A lamp head turns on a vertical axis under a steel bar and must stop before its cable winds up, yet keep at least 280° of travel. The yoke carries a pin 4.5 mm across, 12 mm from that axis, rising from 5.1 mm to 0.9 mm below the bar's underside; this part stands in its way, in a 3 mm hole in the bar's 1.2 mm wall, 13.5 mm from the axis. Someone forcing the head pushes the pin against it with 210 N from either side, cables slide through the bar's bore just above, and the yearly need is 80,000.

The stud must reach down past the pin's tip at 0.9 mm without touching the yoke at 5.1 mm. A length of 2.5 mm overlaps the pin by 1.6 mm and stays 2.6 mm clear of the yoke.

Its head is 4.5 mm across. Contact then comes when the two centres are 4.5 mm apart, 19° either side of the stud, which leaves 322° of travel.

The spigot is 2.8 mm thick and ends flush with the inside of the bar's wall, so no cable can catch on it. Silver brazing fills the 0.1 mm gap round it and joins the head's face to the bar. With 210 N acting about 1.5 mm below the bar, the head's root bends at some 35 MPa.

Soft C10C steel is cold headed from wire in one blow, with hardly any waste. A 0.3 mm chamfer breaks the free edge.

CAD program (CadQuery, mm):

```python
"""Stop stud. Under the bar, in the stop pin's way.

Drawn upside down: z = 0 is the bar's underside, and +Z points down from it, away from the bar.
"""

import cadquery as cq

BAR_WALL = 1.2
BRAZE_PLAY = 0.2
STOP_HEAD = 4.5
STOP_H = 2.5
PIN_D = 3
SEAM_BREAK = 0.3

result = (
    cq.Workplane("XY")
    .circle(STOP_HEAD / 2)
    .extrude(STOP_H)
    .faces(">Z")
    .edges()
    .chamfer(SEAM_BREAK)
    .union(cq.Workplane("XY").circle((PIN_D - BRAZE_PLAY) / 2).extrude(-BAR_WALL))
)
```
